Two of these pads face each other on a gripper and carry a sample dish by its knob. Datum: the middle of the finger's inner face, y toward the knob.

- Knob: 30 mm across, with a rim 2.5 mm thick standing 2 mm proud. Its axis is 55 mm from the face with the jaws open and 45 mm at the end of their travel.
- With the jaws open the rim must pass in along the knob's axis.
- Finger: 10 mm thick, about 11 mm deep along the knob's axis. Two M3 × 16 countersunk screws at ±8 mm, a 4 mm dowel between them.
- Closing force 100 N a side. The dish weighs 4.5 kg and may pull sideways with 265 N.
- The opposite pad must not be touched.
- Yearly need: 2,400.

Flat faces would let the knob roll out sideways, so each pad ends in a square vee. A pair holds 200 N by its slope alone and 300 N with friction of 0.2, so the last 65 N of the load needs that friction.

The dish hangs by its rim in a groove 3 mm wide across the vee. Measured square to the flank it is about 2.5 mm deep, enough for a rim 2 mm proud.

The pad is 34 mm wide and 41 mm long, and the vee's flanks, drawn on past the rounded corner, meet 27 mm from the finger. A 30 mm knob then seats after 6.8 mm of travel. With the jaws open the flanks stand 19.8 mm from the axis and clear the rim's 17. Fully closed, the tips are still 8 mm apart.

At 8 mm it is thinner than the finger and leaves 2 mm on each side of the dowel. It is milled from 6061, and the groove is cut in the same vise.

The model, in CadQuery:

```python
"""Finger pad."""

import cadquery as cq

PITCH = {2.5: 0.45, 3: 0.5, 4: 0.7, 5: 0.8, 6: 1, 8: 1.25, 12: 1.75}
TAP_DRILL = {2.5: 2.05, 3: 2.5, 4: 3.3, 5: 4.2, 6: 5, 8: 6.8, 12: 10.2}
DOWEL_D = 4
DOWEL_L = 12
FINGER_PAD_SPOTS = [(8, 0), (-8, 0)]
FINGER_PAD_OUTLINE, FINGER_PAD_T = [(-17, 0), (17, 0), (17, 41), (14, 41), (0, 27), (-14, 41), (-17, 41)], 8
FINGER_PAD_CORNER_R, FINGER_PAD_ROOT_R = 1, 6
PAD_GROOVE = (3, 3.5)  # width and depth; takes the rim of a knob


def drill(d, depth, pilot_d, pilot_depth):
    """A blind hole from y = 0 towards +y; it ends in the drill's point."""
    return (
        cq.Workplane("XY")
        .polyline([
            (0, 0),
            (d / 2, 0),
            (d / 2, depth),
            (pilot_d / 2, depth),
            (pilot_d / 2, pilot_depth),
            (0, pilot_depth + 0.3 * pilot_d),
        ])
        .close()
        .revolve(360, (0, 0), (0, 1))
    )


def pad_groove():
    """The vee, sunk by the groove's depth and drawn on past the pad's sides."""
    (half, mouth), (_, root) = FINGER_PAD_OUTLINE[3:5]
    low, high = root - PAD_GROOVE[1], root - PAD_GROOVE[1] + 3 * (mouth - root)
    return (
        cq.Workplane("XY")
        .polyline([(0, low), (3 * half, high), (-3 * half, high)])
        .close()
        .extrude(PAD_GROOVE[0] / 2, both=True)
        .edges("|Z and <Y")
        .fillet(FINGER_PAD_ROOT_R + 1)
    )


def make_finger_pad():
    """Its vee centres the knob of a sample dish, which hangs by its rim in the groove. With 100 N a jaw, the square vee holds 300 N sideways."""
    vee = (
        cq.Workplane("XY")
        .polyline(FINGER_PAD_OUTLINE)
        .close()
        .extrude(FINGER_PAD_T / 2, both=True)
        .edges("|Z and (<X or >X)")
        .fillet(FINGER_PAD_CORNER_R)
        .edges(cq.selectors.NearestToPointSelector((*FINGER_PAD_OUTLINE[4], 0)))
        .fillet(FINGER_PAD_ROOT_R)
        .cut(pad_groove())
    )
    tapped = drill(3, 8, TAP_DRILL[3], 8 + 2.5 * PITCH[3])
    for x, z in FINGER_PAD_SPOTS:
        vee = vee.cut(tapped.translate((x, 0, z)))
    return vee.cut(drill(DOWEL_D, DOWEL_L / 2, DOWEL_D - 0.2, DOWEL_L / 2 + 1))


result = make_finger_pad()
```
